The lower rear of a service robot needs a cover that also carries its charging panel. Datum: the floor under the middle of the drive axle.
- Heights 32 to 181, no wider than 500, no further back than 229 (the contacts' outer face).
- Two contact bars, 70 x 8, lie on a flat face 223 behind, at heights 120 and 145. Each has two M3 screws 44 apart, one of them through a 5 mm metal sleeve.
- A switch for a 23 mm hole snaps into a 2 mm panel, 90 up.
- A sensor's nose, 24 x 10, looks out between the bars. Its flange seats 10.5 inside the face, with screws 36 apart.
- Caster wheels swivel about points 123 to either side and 176 behind; they sweep a 48 mm radius, up to height 50.
- M4 standoffs end 35 up: one 184 behind, two 125 behind and 204 to either side.
- In front it meets the front shell, with a gap of 0.3, at a seam that leans back 10 degrees: 12 ahead of the axle at height 32, 14 behind it at 181.
- The drive wheels, 170 across and 38 wide, are centred 172 to either side on the axle, and their rear halves turn inside the cover.
- Warm air must escape. It comes off rearward, for battery changes.

Taking it off must be quick, so the shell slides straight back once three M4 screws are out from below. That is also the way the mould opens. It is ABS with a 3 mm wall. The lip underneath lies flat along that way, without draft, and the three screw holes lie across it. So the mould needs a slide that draws down and forms the underside with its holes; once that is back, the lip can give as the core draws out.

The bars need a true flat, and the back of the base is curved. So I raise a panel of 110 x 100 mm, with a 2.5 mm wall, to 223 mm behind the axle. Each bar gets one 3.4 mm hole for a plain screw and one of 5.2 mm for the sleeve that carries the current. The wall thins to 2 mm round the switch, as its snaps ask. Two 8 mm bosses behind the panel put the sensor's flange at its depth.

The casters would strike the skirt when they swing rearward. Two arches, 102 mm wide and reaching 63 mm above the floor, leave about 3 mm at each side of the sweep. Six slots beside the panel on each side, 64 x 4 mm, let warm air out.

The model, in CadQuery:

```python
"""Rear shell."""

import math
import cadquery as cq

SIDES = (1, -1)
CLEAR = {3: 3.4, 4: 4.5, 5: 5.5, 6: 6.6, 8: 9}
SEAM = 0.3  # gap between neighbouring shells
WALL = 3  # shells of the base
THIN = 2.5  # wall of the charging panel
ROOT = WALL / 2
SHUT_OFF = 3  # draft of a face that runs on between core and cavity
FAR = 300  # beyond every shell
HALF = 241
NOSE = 221
CORNER = 85
LIP_Z, LIP_BLEND = 32, 6  # ground clearance, and the radius round the skirt's foot
BAND_Z = 181
BAND_TOP = 191
LEAN = 10  # of the seam with the front shell, backward
SPLIT = cq.Plane(cq.Location((0, 16, BAND_TOP), (-90 - LEAN, 0, 0)))  # seam between the front and the rear shells
SHELL_FLANK, SHELL_WAIST = 2000, 45  # the sides keep some draft at that seam
LIP_HALF = 201
LIP_TONGUE = 34
LIP_TAIL = (196, 90)
LIP_SCREWS = [(204, 125), (0, 184), (-204, 125)]
REAR_ROWS = [(LIP_Z, 228, 208, 116), (53, 240, 214, 120), (145, HALF, 219, 100), (BAND_Z, HALF, NOSE, CORNER)]
PANEL_Y, PANEL_Z, PANEL_W, PANEL_H = 223, 114, 110, 100  # charging panel
CONTACT_PITCH = 44
CONTACT_Z = (120, 145)
SLEEVE_D = 5  # carries the charging current through the panel
SWITCH_AT, SWITCH_PANEL = (0, 90), 2
DOCK_Z = sum(CONTACT_Z) / 2
DOCK_EYE = (24, 10, 3)
DOCK_PITCH = 36
DOCK_BOSS = 8
SWING_W, SWING_TOP = 102, 63  # arches for the rear casters
VENT_X, VENT_Z, VENT_L, VENT_W = 112, range(118, 165, 9), 64, 4
CASTER_D = 50
ARM_X = 123
CASTERS = [(137, -166), (-137, -166), (ARM_X, 176), (-ARM_X, 176)]


def plan(half, nose, corner, z=0, inset=0, waist=0, bow=1400, flank=1200):
    """A rounded outline at height z with crowned ends (radius bow) and sides (radius flank), widest at y = waist."""
    side = cq.Vector(half - flank, waist, 0)

    def quarter(end, way):
        hub = cq.Vector(0, end - way * bow, 0)
        gap, a, b = (side - hub).Length, bow - corner, flank - corner
        along, u = (a * a - b * b + gap * gap) / (2 * gap), (side - hub).normalized()
        centre = hub + u * along + cq.Vector(u.y, -u.x, 0) * (way * math.sqrt(a * a - along * along))
        first, last = (centre - hub).normalized(), (centre - side).normalized()
        rays = (first, (first + last).normalized(), last)
        return [cq.Vector(0, end - way * inset, 0), *(centre + ray * (corner - inset) for ray in rays)]

    right = [*quarter(-nose, -1), cq.Vector(half - inset, waist, 0), *quarter(nose + 2 * waist, 1)[::-1]]
    ring = [cq.Vector(p.x, p.y, z) for p in right[1:]] + [cq.Vector(-p.x, p.y, z) for p in right[-2::-1]]
    return cq.Wire.assembleEdges(
        [cq.Edge.makeThreePointArc(ring[k], ring[k + 1], ring[(k + 2) % 16]) for k in range(0, 16, 2)]
    )


def panel(length, width, radius):
    return cq.Sketch().rect(length, width).vertices().fillet(radius)


def beyond(plane, gap=0):
    """All that lies on the +z side of a plane."""
    return cq.Workplane(plane).workplane(offset=gap).rect(8 * FAR, 8 * FAR).extrude(4 * FAR)


def tub(rows, wall):
    """The lower body through rows of height, half width, nose and corner radius; with wall, the room in it."""
    rows = [
        (rows[0][0] + wall, rows[0][1] + wall / 2, rows[0][2] + wall / 3, rows[0][3]),
        *rows[1:-1],
        (rows[-1][0] + wall * -1 if False else rows[-1][0] + wall, *rows[-1][1:]),
    ]
    outlines = [
        plan(half, nose, corner, z, wall * (1.1 if k == 0 else 1), waist=SHELL_WAIST, flank=SHELL_FLANK)
        for k, (z, half, nose, corner) in enumerate(rows)
    ]
    body = cq.Workplane(obj=cq.Solid.makeLoft(outlines, True))
    return body.faces("<Z").edges().fillet(LIP_BLEND - wall)


def lip_opening(nose, corner):
    """The opening in the underside, for wheels and casters; a tongue is left in the middle for a screw."""
    tongue, slope = -LIP_SCREWS[1][1] + 12, math.tan(math.radians(SHUT_OFF))
    right = [(LIP_TONGUE - 6, tongue), (LIP_TONGUE + 8, -nose), *((LIP_HALF + y * slope, y) for y in (-nose, FAR / 3))]
    return (
        cq.Workplane("XY", origin=(0, 0, LIP_Z - 1))
        .polyline(right + [(-x, y) for x, y in right[::-1]])
        .close()
        .extrude(WALL + 2)
        .edges("|Z")
        .filter(lambda e: abs(e.Center().x) < LIP_HALF / 3)
        .fillet(4)
        .edges("|Z")
        .filter(lambda e: abs(e.Center().x) > LIP_HALF / 2 and e.Center().y < 0)
        .fillet(corner)
    )


def blade(origin, size, length, draft):
    """A core of that width, height and corner radius at the origin; it widens along -y."""
    grow = 2 * length * math.tan(math.radians(draft))
    end = panel(size[0] + grow, size[1] + grow, size[2]).moved(cq.Location(cq.Vector(0, 0, length)))
    return cq.Workplane("XZ", origin=origin).placeSketch(panel(*size), end).loft(ruled=True)


def rear_panel(wall):
    body = (
        cq.Workplane("XZ", origin=(0, PANEL_Y - wall, PANEL_Z))
        .placeSketch(panel(PANEL_W - 2 * wall, PANEL_H - 2 * wall, 12 - wall))
        .extrude(12, taper=-20)
    )
    if wall:
        body = body.faces(">Y").edges().fillet(ROOT)
    return body


def rear_shell_skin():
    return (
        tub(REAR_ROWS, 0)
        .rotate((0, 0, 0), (0, 0, 1), 180)
        .union(rear_panel(0))
        .edges(cq.selectors.NearestToPointSelector((0, REAR_ROWS[1][2], PANEL_Z - PANEL_H / 2)))
        .fillet(ROOT)
        .intersect(beyond(SPLIT, SEAM / 2))
    )


def rear_shell_room():
    room = (
        tub(REAR_ROWS, WALL)
        .rotate((0, 0, 0), (0, 0, 1), 180)
        .union(rear_panel(THIN))
        .union(lip_opening(*LIP_TAIL).rotate((0, 0, 0), (0, 0, 1), 180))
    )
    openings = (
        cq.Workplane("XZ", origin=(0, PANEL_Y + 1, 0))
        .pushPoints([(CONTACT_PITCH / 2, z) for z in CONTACT_Z])
        .circle(CLEAR[3] / 2)
        .pushPoints([(-CONTACT_PITCH / 2, z) for z in CONTACT_Z])
        .circle((SLEEVE_D + 0.2) / 2)
        .pushPoints([SWITCH_AT])
        .circle(23 / 2)  # round rocker switch
        .pushPoints([(s * VENT_X, z) for s in SIDES for z in VENT_Z])
        .slot2D(VENT_L, VENT_W)
        .extrude(24)
    )
    dock_eye = (
        cq.Workplane("XZ", origin=(0, PANEL_Y + 1, DOCK_Z))
        .placeSketch(panel(DOCK_EYE[0] + SEAM, DOCK_EYE[1] + SEAM, DOCK_EYE[2]))
        .extrude(24)
    )
    # the switch snaps into a thinner field
    switch_field = (
        cq.Workplane("XZ", origin=(0, PANEL_Y - SWITCH_PANEL, 0))
        .pushPoints([SWITCH_AT])
        .circle(14)
        .extrude(THIN)
    )
    room = room.union(openings).union(dock_eye).union(switch_field)
    for s in SIDES:
        foot, way = cq.Vector(s * DOCK_PITCH / 2, PANEL_Y - THIN - DOCK_BOSS, DOCK_Z), cq.Vector(0, 1, 0)
        room = room.cut(cq.Workplane(obj=cq.Solid.makeCone(2.9, 3.1, DOCK_BOSS + 1, foot, way)))
        room = room.union(cq.Workplane(obj=cq.Solid.makeCone(1.2, 1.05, DOCK_BOSS + 0.5, foot, way)))
    for x, y in CASTERS[2:]:
        size = (SWING_W, 2 * (SWING_TOP - LIP_Z + 10), 8)
        room = room.union(blade((x, y + CASTER_D, LIP_Z - 10), size, CASTER_D + 12, SHUT_OFF))
    return room


screw_holes = (
    cq.Workplane("XY", origin=(0, 0, LIP_Z))
    .pushPoints(LIP_SCREWS)
    .circle(CLEAR[4] / 2)
    .extrude(WALL)
)

result = rear_shell_skin().cut(rear_shell_room()).cut(screw_holes)
```
